- Fixed foot of a 180 kg robot arm; 1,200 a year. Datum: floor level on the swivel axis, X forward.
- Swivel reducer on top: seat 190 mm up, 472 mm across, spigot 380 x 35 mm, sixteen M12 on a 440 mm circle. It runs in grease.
- Cable guide tube below it: bore 90 mm, seat 135 mm up, four M6 on a 108 mm circle.
- Under that, a dry room for a cable loop of 184 mm radius, open below for assembly. A floor plate 492 mm across then closes it: seat 10 mm up, six M6 on a 474 mm circle. The loop's clamp hangs from a pad 102 mm up, on two M8 at (0, 92) and (0, 188).
- Gauge pin for the swivel's zero: 8 mm reamed hole at (-280, 105), in a face 207 mm up.
- Connector plate 248 x 198 mm, 382 mm behind the axis, centre 103 mm up.
- Four lifting brackets at (±325, ±258), 28 mm up, two M16 each.
- End-stop pawl, 50 wide and 35 thick, on a radial 20 mm pin 46 mm up, 274 mm from the axis, at 225° from X. It is pushed sideways with 36 kN, 210 mm up, from either side.
- Loads: 9.8 kN m of swivel torque, 22 kN m tipping. M20 floor anchors.
- Floor space 1,500 x 750 mm; dust and oil mist.

The base needs two rooms, one for grease and one for cables, under a stiff round seat. A sand casting in grey iron forms both with cores, and a deck 17 to 20 mm thick parts them. The drum's wall round the cable room is about 17 mm.

The foot is 750 x 650 mm. Eight anchors sit at (±245, ±285) and (±335, ±160). The arm can tip the base in any direction. Sideways, the worst anchor is pulled with 22,000 x 0.285 / 0.427 = 14.7 kN; toward a corner, with 22,000 x √((0.245 / 0.689)² + (0.285 / 0.427)²) = 16.6 kN, which is still light work for an M20. The underside is relieved by 3 mm between two machined soles, so the base can't rock on a high spot in the middle.

The pawl leans on a lip 112 mm up. By leverage the lip takes 36 x (210 - 46) / (112 - 46) = 89 kN, so the pocket sits in a solid boss 156 mm wide that runs into the drum.

Machined faces carry 4 mm of stock, but the guide tube's seat and the drain's flat only 3 mm. A drain boss opens from the grease room just above the deck.

CAD program (CadQuery, mm):

```python
"""Base."""

import math

import cadquery as cq

ZERO_PIN = 8
J1_ZERO = (-280, 105)
STOCK = 4  # machining stock on large castings
DRAFT = 1.5  # degrees on ribs and lugs
LEAD = 0.5  # lead-in chamfer
PITCH = {3: 0.5, 4: 0.7, 5: 0.8, 6: 1, 8: 1.25, 10: 1.5, 12: 1.75, 16: 2}
DRILL_POINT = 140
CENTRE = ((0, 0),)

# sketches on X have the coordinates (y, z), on Y (z, x), on Z (x, y)
X, Y, Z = cq.Plane.named("YZ"), cq.Plane.named("ZX"), cq.Plane.named("XY")
DOWN = cq.Plane((0, 0, 0), (1, 0, 0), (0, 0, -1))  # coordinates (x, -y)


def polar(radius, angles):
    return [(radius * math.cos(math.radians(a)), radius * math.sin(math.radians(a))) for a in angles]


def ring(radius, count):
    """A bolt circle that leaves the first axis free for a dowel."""
    return polar(radius, [(k + 0.5) * 360 / count for k in range(count)])


def corners(u, v, *radius, about=(0, 0)):
    return [(about[0] + a * u, about[1] + b * v, *radius) for a, b in ((1, 1), (-1, 1), (-1, -1), (1, -1))]


def mirrored(half):
    return half + [(-p[0], *p[1:]) for p in reversed(half)]


def at(plane, height=0, points=CENTRE, way=1):
    """Places on a face across an axis; their z points out of the face, with the axis (way 1) or against it."""
    turned = cq.Location((0, 0, 0), (1, 0, 0), 0 if way > 0 else 180)
    return [plane.location * cq.Location((u, v, height)) * turned for u, v in points]


def outline(points, plane=Z, start=0):
    """A closed wire through corners (u, v) or rounded corners (u, v, radius)."""
    spots, ends = [cq.Vector(p[0], p[1], 0) for p in points], []
    for k, corner in enumerate(spots):
        if len(points[k]) < 3:
            ends.append([corner])
            continue
        a, b = (spots[k - 1] - corner).normalized(), (spots[(k + 1) % len(spots)] - corner).normalized()
        half, radius = math.acos(a.dot(b)) / 2, points[k][2]
        crown = corner + (a + b).normalized() * (radius / math.sin(half) - radius)
        ends.append([corner + a * (radius / math.tan(half)), crown, corner + b * (radius / math.tan(half))])
    path = cq.Workplane(plane).workplane(offset=start).moveTo(ends[-1][-1].x, ends[-1][-1].y)
    for end in ends:
        path = path.lineTo(end[0].x, end[0].y)
        if len(end) == 3:
            path = path.threePointArc(end[1], end[2])
    return path.close()


def turn(profile, origin=(0, 0, 0)):
    """Revolves a profile of (radius, height) about a vertical axis."""
    return outline(profile, cq.Plane.named("XZ", origin)).revolve(360, (0, 0), (0, 1))


def boss(d, root, top, x, y):
    """A cast boss of diameter d at its top, with 3 degrees of draft."""
    foot = d / 2 + abs(top - root) * math.tan(math.radians(3))
    return turn([(0, root), (foot, root), (d / 2, top), (0, top)], (x, y, 0))


def slab(points, start, end, plane=Z, edge=0, draft=0):
    """Extrudes an outline from start to end, with draft, and rounds the far edge."""
    solid = outline(points, plane, start).extrude(end - start, taper=draft)
    if edge:
        solid = solid.faces(cq.selectors.DirectionMinMaxSelector(plane.zDir, True)).edges().fillet(edge)
    return solid


def blend(body, feature, radius):
    """Joins a feature to the body and fillets the crease between them."""
    old = cq.Compound.makeCompound(body.edges().vals() + feature.edges().vals())
    joined = body.union(feature)

    def is_crease(edge):
        middle = cq.Vertex.makeVertex(*edge.positionAt(0.5).toTuple())
        return middle.distance(feature.val()) < 0.01 and middle.distance(old) > 0.01

    crease = [edge for edge in joined.edges().vals() if is_crease(edge)]
    return joined.newObject(crease).fillet(radius).clean()


def skim(places, length, width, above=STOCK):
    tool = cq.Workplane().box(length, width, above + 0.5, centered=(True, True, False)).val()
    return [tool.moved(place) for place in places]


def bore(places, profile):
    tool = turn(profile).val()
    return [tool.moved(place) for place in places]


def face(places, d, above=STOCK):
    return bore(places, [(0, 0), (d / 2, 0), (d / 2, above + 0.5), (0, above + 0.5)])


def seat(places, d, depth):
    """A fitting bore with a lead-in."""
    r = d / 2
    return bore(places, [(0, -depth), (r, -depth), (r, -LEAD), (r + LEAD + 0.2, 0.2), (0, 0.2)])


def point_length(d):
    return d / 2 / math.tan(math.radians(DRILL_POINT / 2))


def drill(places, d, depth):
    return bore(places, [(0, -depth - point_length(d)), (d / 2, -depth), (d / 2, 0.5), (0, 0.5)])


def stepped(places, d, depth, core_d, core_depth):
    """A hole of diameter d over the drilled hole that was there before the tap or reamer."""
    return bore(places, [(0, -core_depth - point_length(core_d)), (core_d / 2, -core_depth), (core_d / 2, -depth),
                         (d / 2, -depth), (d / 2, 0.5), (0, 0.5)])


def ream(places, d, depth):
    return stepped(places, d, depth, d - 0.3, depth + 1)


def tap(places, d, depth, pitch=0):
    pitch = pitch or PITCH[d]
    return stepped(places, d, depth, round((d - pitch) * 20) / 20, depth + 3 * pitch)


def zero_hole(places, depth, d=ZERO_PIN):
    return ream(places, d, depth)


R1_SPIGOT_D, R1_CASE_BOLTS = 380, ring(220, 16)
BASE_X, BASE_Y, BASE_PLATE, BASE_TOP, BASE_DECK, BASE_ROOF, SOLE = 375, 325, 22, 190, 135, 118, 195
BOX_BACK = -382
BOX_MID = 103
BOX_TOP = 207
ANCHORS = corners(245, 285) + corners(335, 160)  # eight M20 anchors
FEET = corners(325, 258)
FOOT_SEAT = 28
FOOT_HOLES = [(0, -36), (0, 36)]
PANEL_BOLTS = [(y, BOX_MID + z) for y in (-110, 0, 110) for z in (-90, 90)]
TUBE_BOLTS = ring(54, 4)
TUBE_D = 90
FLOOR_D = 492
FLOOR_SEAT = 10
FLOOR_BOLTS = ring(237, 6)
DRAIN_OUT, DRAIN_FOOT, DRAIN_SEAT = 250, 30, 244
BASE_DRAIN = at(Y, DRAIN_SEAT, [(BASE_DECK + 10, 0)])  # the plug seats on a milled flat of its boss
LOOP_CLAMP = (0, 140)
LOOP_PAD = 102
CLAMP_BOLTS = [(0, -48), (0, 48)]
DOG_R = 274
DOG_AT = 45
DOG_LOW = BOX_TOP + 3
DOG_SLEEVE = (66, 43)
PAWL_W = 50
PAWL_T = 35
PAWL_PIVOT = 46
PAWL_LIP = 112
PAWL_PIN = (20, 100)
PAWL_BOSS = (200, 334, 78)  # from and to what radius, and half width
PAWL_SIDE = cq.Plane((0, 0, 0), (*polar(1, [DOG_AT + 180])[0], 0), (0, 0, 1))
PAWL_AXIS = cq.Plane((0, 0, PAWL_PIVOT), PAWL_SIDE.yDir, PAWL_SIDE.xDir)
DOG_EDGE = (DOG_R * math.sin(math.radians(3)) + DOG_SLEEVE[0] / 2, DOG_LOW - PAWL_PIVOT)  # from the pivot, at the stop
PAWL_SWING = math.degrees(math.atan2(*DOG_EDGE) + math.asin(PAWL_T / 2 / math.hypot(*DOG_EDGE)))
BASE_CUTS = [
    skim(at(Z, 0, mirrored([((SOLE + BASE_X + 10) / 2, 0)]), -1), BASE_X + 20 - SOLE, 2 * BASE_Y + 10),
    face(at(Z, BASE_TOP), 490), seat(at(Z, BASE_TOP), R1_SPIGOT_D, 38),
    face(at(Z, BASE_DECK), 132), seat(at(Z, BASE_DECK), TUBE_D, 22),
    skim(at(Z, FOOT_SEAT, FEET), 96, 124), skim(at(Z, BASE_DECK, [(0, DRAIN_SEAT + 12)]), 60, 24, 28),
    face(at(Z, FLOOR_SEAT, way=-1), FLOOR_D + 4), tap(at(Z, FLOOR_SEAT, FLOOR_BOLTS, -1), 6, 15),
    skim(at(Z, BOX_TOP, [(BOX_BACK + 62, 0)]), 140, 270), zero_hole(at(Z, BOX_TOP, [J1_ZERO]), 12),
    tap(at(Z, BASE_TOP, R1_CASE_BOLTS), 12, 24), tap(at(Z, BASE_DECK, TUBE_BOLTS), 6, 10),
    tap(at(Z, 0, [(x, y + v) for x, y in FEET for _, v in FOOT_HOLES], -1), 16, FOOT_SEAT + 9),
    drill(at(Z, 0, ANCHORS, -1), 22, BASE_PLATE + 4)]
BASE_HOLES = [
    drill(at(Z, BASE_PLATE, corners(125, 285)), 8, BASE_PLATE + 1),
    ream(at(Z, BASE_PLATE, [(170, -282), (170, 282)]), 12, BASE_PLATE + 1),
    tap(at(X, BOX_BACK, PANEL_BOLTS, -1), 6, 14),
    ream(at(PAWL_AXIS, PAWL_BOSS[1]), PAWL_PIN[0], PAWL_PIN[1] + 10),
    tap(at(cq.Plane.named("XY", (*LOOP_CLAMP, 0)), LOOP_PAD, CLAMP_BOLTS, -1), 8, 19)]
DRAIN_HOLES = [tap(BASE_DRAIN, 10, 10, 1), drill(BASE_DRAIN, 6, 70)]


def base_skin():
    waist = [(110, -BASE_Y + 22, 80), (175, -BASE_Y, 60), (BASE_X, -BASE_Y, 25),
             (BASE_X, BASE_Y, 25), (175, BASE_Y, 60), (110, BASE_Y - 22, 80)]
    skin = slab(mirrored(waist), -STOCK, BASE_PLATE, edge=5, draft=3)
    drum = turn([(0, 10), (292, 10), (286, 40, 8), (241, 43, 18), (237, BASE_TOP + STOCK), (0, BASE_TOP + STOCK)])
    skin = blend(skin, drum, 8)
    skin = blend(skin, slab(corners(50, 118, 12, about=(-235, 0)), 10, 150, edge=6, draft=1.5), 6)  # cable way
    box = slab(corners(70, 134, 12, about=(BOX_BACK + 56, 0)), -STOCK, BOX_TOP + STOCK, draft=1.5)  # connector box
    skin = blend(skin, box, 4)
    skin = skin.union(slab(corners(18, 16, 6, about=(0, DRAIN_OUT - 16)), DRAIN_FOOT, BASE_DECK + 28, edge=4, draft=1.5))  # drain boss
    inner, outer, half = PAWL_BOSS
    lug = slab([(inner, -half), (outer, -half, 30), (outer, half, 30), (inner, half)], 10, PAWL_LIP, PAWL_SIDE, edge=4, draft=DRAFT)
    skin = blend(skin, lug, 2)
    lean = math.radians(PAWL_SWING)
    pocket = [(z, PAWL_T / 2 / math.cos(lean) + (z - PAWL_PIVOT) * math.tan(lean)) for z in (PAWL_PIVOT + 26, PAWL_LIP + 8)]
    sections = [outline(corners(PAWL_W / 2 + 1.5 + z * math.tan(math.radians(DRAFT)), wide, 3, about=(DOG_R, 0)), PAWL_SIDE, z).val()
                for z, wide in [(18, pocket[0][1] - 2), *pocket]]
    skin = skin.cut(cq.Workplane(obj=cq.Solid.makeLoft(sections, True)))
    skin = skin.cut(slab(corners(200, 220), BOX_BACK - 20, BOX_BACK, X))
    for foot in FEET:
        skin = blend(skin, slab(corners(42, 56, 12, about=foot), 10, FOOT_SEAT + STOCK, draft=3), 8)
    for anchor in ANCHORS:
        skin = blend(skin, boss(42, 10, BASE_PLATE + 3, *anchor), 2)
    return skin


def base_cores():
    pad = slab(corners(20, 61, 8, about=(LOOP_CLAMP[0], -LOOP_CLAMP[1])), -BASE_ROOF - 1, -LOOP_PAD, DOWN, draft=3)
    return (
        turn([(0, -40), (249, -40), (252, -STOCK), (251, FLOOR_SEAT - STOCK), (225, FLOOR_SEAT - STOCK), (221, BASE_ROOF, 25),
              (41, BASE_ROOF), (41, BASE_DECK + 3), (184, BASE_DECK + 3, 8),
              (186, BASE_TOP + STOCK + 1), (184, BASE_TOP + 30), (0, BASE_TOP + 30)])
        .union(slab(corners(106, 80, 14, about=(0, BOX_MID)), BOX_BACK - 40, -275, X, edge=10))
        # relief between the two soles
        .union(slab(corners(SOLE, BASE_Y + 30), -STOCK, 3, draft=3))
        .union(slab(corners(SOLE, BASE_Y + 30), STOCK, 30, DOWN, draft=3))
        .union(slab(corners(94, 43, 14, about=(0, 71)), -290, -150, X))  # cable way
        .cut(pad)  # pad for the harness's clamp
    )


skin = base_skin()
cores = base_cores()
cuts = [tool for cut in BASE_CUTS + BASE_HOLES + DRAIN_HOLES for tool in cut]

result = skin.cut(cores, clean=False).cut(cq.Workplane().newObject(cuts))
```
